- Closes the belt room along one side of a welding robot's forearm, against spatter, dust and knocks.
- Datum: the forearm's milled rim is Y0, outward positive. X runs along the arm, Z up; the wrist's bend axis is at (650,0).
- Rim outline, taut round: R22 (250,−52), R24 (331,−50), hollow R120 (424,−162), hollow R200 (575,−242), R49 (650,0), hollow R200 (575,242), R22 (250,22).
- M4 threads: (237.5,34.5), (232.5,−25), (368,−52), (385,38), (440,−38), (520,37), (520,−37), (600,38), (600,−38).
- Wires near the bend axis stand up to 12 mm above the rim.
- Fitters check belt tension with the cover on; the upper strand passes X560 at about Z10 to 12.
- The arm carries its weight. 1,000 a year.

Hot spatter speaks against a thin plastic lid, and a folded sheet lid can't follow this waisted outline with 12 mm of depth. Pressure die casting in A380 gives the whole shape in one shot with a 3.5 mm wall, and 1,000 a year justify the tool. Powder coating finishes it.

The lowest level is 18 mm high outside and 14.5 mm inside, so the wires keep about 2.5 mm. Two raised steps bring the outside to 22 and 30 mm toward the elbow end. The sides draft by 2° and the outer edges are rounded.

Each of the nine screws stands in a pocket sunk from outside, with 4 mm of metal under its head. Short screws are enough, and the heads lie below the surface. A 9 mm hole at X560, Z14 shows the upper strand to the tension meter; a rubber grommet can close it.

CAD program (CadQuery, mm):

```python
"""Belt cover, drawn in its place on the forearm: the rim lies at Y-96 and outward is -Y; X and Z are as in the brief."""

import math
import cadquery as cq


def polar(radius, angle, about=(0, 0)):
    return (about[0] + radius * math.cos(math.radians(angle)), about[1] + radius * math.sin(math.radians(angle)))


def corners(x0, x1, y0, y1, r):
    """A rectangle as its four corner rounds (x, y, radius)."""
    return [(x0 + r, y0 + r, r), (x1 - r, y0 + r, r), (x1 - r, y1 - r, r), (x0 + r, y1 - r, r)]


FOREARM_LENGTH = 650
CLEAR = {3: 3.4, 4: 4.5, 5: 5.5, 6: 6.6, 8: 9, 10: 11, 16: 18}
BEAM_OUT = -96
J5_HUB_R = 49
BEAM = [(250, -52, 22), (331, -50, 24), (424, -162, -120), (575, -242, -200), (FOREARM_LENGTH, 0, J5_HUB_R), (575, 242, -200), (250, 22, 22)]
BELT_COVER_SCREWS = [(237.5, 34.5), (232.5, -25), (368, -52), (385, 38), (440, -38), (520, 37), (520, -37), (600, 38), (600, -38)]
COVER_WALL = 3.5
GAUGE_HOLE, GAUGE_HOLE_D = (560, 14), 9  # over the belt, for the tension meter
COVER_STEPS = [(BEAM, -114), (corners(300, 508, -28, 29, 10), -118), (corners(246, 372, -40, 28, 10), -126)]


def outline(rounds, level, grow=0):
    """Lines and arcs taut round (x, z, radius), anticlockwise; a negative radius is a hollow."""
    lines = []
    for (u0, v0, r0), (u1, v1, r1) in zip(rounds, [*rounds[1:], rounds[0]]):
        side = math.degrees(math.atan2(v1 - v0, u1 - u0) - math.acos((r0 - r1) / math.hypot(u1 - u0, v1 - v0)))
        lines.append((polar(r0 + grow, side, (u0, v0)), polar(r1 + grow, side, (u1, v1))))
    path = cq.Workplane("XZ", origin=(0, level, 0)).moveTo(*lines[0][0])
    for (_, b), (c, _) in zip(lines, [*lines[1:], lines[0]]):
        path = path.lineTo(*b).tangentArcPoint(c, relative=False)
    return path.close().val()


def pad(rounds, start, end, draft, edge, grow=0):
    """An outline drawn outward from start to end, narrowing by the draft, with its far edge rounded."""
    less = abs(end - start) * math.tan(math.radians(draft))
    solid = cq.Solid.makeLoft([outline(rounds, start, grow), outline(rounds, end, grow - less)], True)
    return cq.Workplane(obj=solid).faces("<Y").edges().fillet(edge)


def cones(points, radius, start, end, draft=2):
    """Round pegs at the points (x, z), widening outward from start to end by the draft."""
    height = abs(end - start)
    cone = cq.Solid.makeCone(radius, radius + height * math.tan(math.radians(draft)), height)
    return cq.Workplane("XZ", origin=(0, start, 0)).pushPoints(points).eachpoint(lambda loc: cone.moved(loc), True)


outside = cq.Workplane("XZ")
for (rounds, y), edge in zip(COVER_STEPS, (11, 3, 5)):
    outside = outside.union(pad(rounds, BEAM_OUT, y, 2, edge))
outside = (
    outside.cut(cones(BELT_COVER_SCREWS, 6.3, BEAM_OUT - 4, BEAM_OUT - 32))
    .cut(cones(BELT_COVER_SCREWS, CLEAR[4] / 2, BEAM_OUT, BEAM_OUT - 4))
    .cut(cones([GAUGE_HOLE], GAUGE_HOLE_D / 2, COVER_STEPS[0][1] + COVER_WALL, COVER_STEPS[0][1]))
)

room = cq.Workplane("XZ")
for (rounds, y), edge in zip(COVER_STEPS, (7.5, 1.5, 1.5)):
    room = room.union(pad(rounds, BEAM_OUT, y + COVER_WALL, 2, edge, grow=-COVER_WALL))
room = room.cut(cones(BELT_COVER_SCREWS, 6 + COVER_WALL, BEAM_OUT, BEAM_OUT - 32))

result = outside.cut(room)
```
